Design the plate that closes the centre of a quadcopter's frame. It clamps four arms from above and carries the electronics.

- Datum: centre of the frame, x across, y to the tail.
- The arms lie flat against the underside, along lines 39.5° either side of x. Nothing may stand out below.
- M3 screws come up through the arms 7 and 28.5 mm from the centre. They must tighten without a tool above, since a circuit board covers the inner ones, 3.5 mm over the plate.
- Four M3 screws must rise from the plate on a 20 x 20 mm square to carry the boards. A spare 30.5 x 30.5 mm pattern is wanted for other boards.
- At full thrust each arm pushes up with 87 N at its outer screw.
- Yearly need: 9. Low mass counts.

Tightening from below means that the threads must live in this plate. It is routed from 2 mm phenolic laminate, with eight 4.2 mm holes for pressed-in M3 nuts. The nuts go in from above, so each screw pulls its nut's head down onto the plate. The heads stand 1.5 mm high, under the board's 3.5 mm.

The board screws enter from below. Their holes are countersunk to 6.72 mm, so the heads lie flush and the arms trap them. The sink is 1.76 mm deep and leaves only 0.24 mm of straight hole; in a 1.5 mm sheet it would break through the upper face.

The outline spreads to 54 mm across to reach the outer arm screws, where the 87 N acts, and is waisted between them to save mass. The spare pattern is four plain 3.2 mm holes, to be countersunk from below before use, since they lie over the arms. The outer edges have a 0.5 mm chamfer on both faces.

The part in build123d (millimetres):

```python
"""Middle plate."""

from math import cos, radians, sin, tan
from build123d import *

PLATE_T = 2
M3_CLEAR = 3.2
M3_SINK_D = 6.72  # ISO 10642 head
PRESS_NUT_HOLE = 4.2
ARM_ANGLE = 39.5
ARM_BEARINGS = (-ARM_ANGLE, 180 + ARM_ANGLE, 180 - ARM_ANGLE, ARM_ANGLE)  # front left, front right, rear right, rear left
ARM_SCREWS = (7, 28.5)
PLATE_CHAMFER = 0.5
STACK_PITCH, WIDE_STACK_PITCH = 20, 30.5  # standard 20 x 20 and 30.5 x 30.5 board patterns
MIDDLE_HALF = [(0, -19, 10), (19, -24.6, 5), (27, -23, 5), (27, -14, 5), (17, -5, 8), (17, 5, 8), (27, 14, 5), (27, 23, 4), (19, 23, 3), (12, 19.5, 5), (0, 19.5, 0)]


def rounded(corners, plane=Plane.XY):
    """The face inside a list of corners, each rounded by its radius."""
    ends = []
    for before, (x, y, r), after in zip(corners[-1:] + corners[:-1], corners, corners[1:] + corners[:1]):
        p = Vector(x, y)
        a, b = (Vector(*before[:2]) - p).normalized(), (Vector(*after[:2]) - p).normalized()
        half = radians(a.get_angle(b)) / 2
        ends.append((p + a * (r / tan(half)), p + (a + b).normalized() * (r / sin(half) - r), p + b * (r / tan(half))) if r else (p, None, p))
    edges = []
    for (start, middle, end), following in zip(ends, ends[1:] + ends[:1]):
        if middle:
            edges.append(Edge.make_three_point_arc(start, middle, end))
        edges.append(Edge.make_line(end, following[0]))
    return plane * Face(Wire(edges))


def both_sides(half):
    """A whole outline from its left half, which starts and ends on the middle line."""
    whole = half + [(-x, y, r) for x, y, r in half[-2:0:-1]]
    return [c for c in whole if c[0] or c[2]]


def mirrored(points):
    return [(side * x, y) for x, y in points for side in (1, -1)]


def square(pitch, y=0):
    return mirrored([(pitch / 2, y - pitch / 2), (pitch / 2, y + pitch / 2)])


def polar(radius, angle):
    return radius * cos(radians(angle)), radius * sin(radians(angle))


def flat_rims(part, sides=(0, -1)):
    """The outer edges of a plate's lower and upper face."""
    return [e for side in sides for e in part.faces().sort_by(Axis.Z)[side].outer_wire().edges()]


ARM_SCREW_PLACES = [polar(r, a) for a in ARM_BEARINGS for r in ARM_SCREWS]

with BuildPart() as plate:
    extrude(rounded(both_sides(MIDDLE_HALF)), PLATE_T, dir=(0, 0, 1))
    chamfer(flat_rims(plate), PLATE_CHAMFER)
    with Locations(ARM_SCREW_PLACES):
        Hole(PRESS_NUT_HOLE / 2)
    with Locations(square(WIDE_STACK_PITCH)):
        Hole(M3_CLEAR / 2)
    with Locations(-Plane.XY), Locations(square(STACK_PITCH)):  # the arms cover the stack screws' heads
        CounterSinkHole(M3_CLEAR / 2, M3_SINK_D / 2, counter_sink_angle=90)

result = plate.part
```
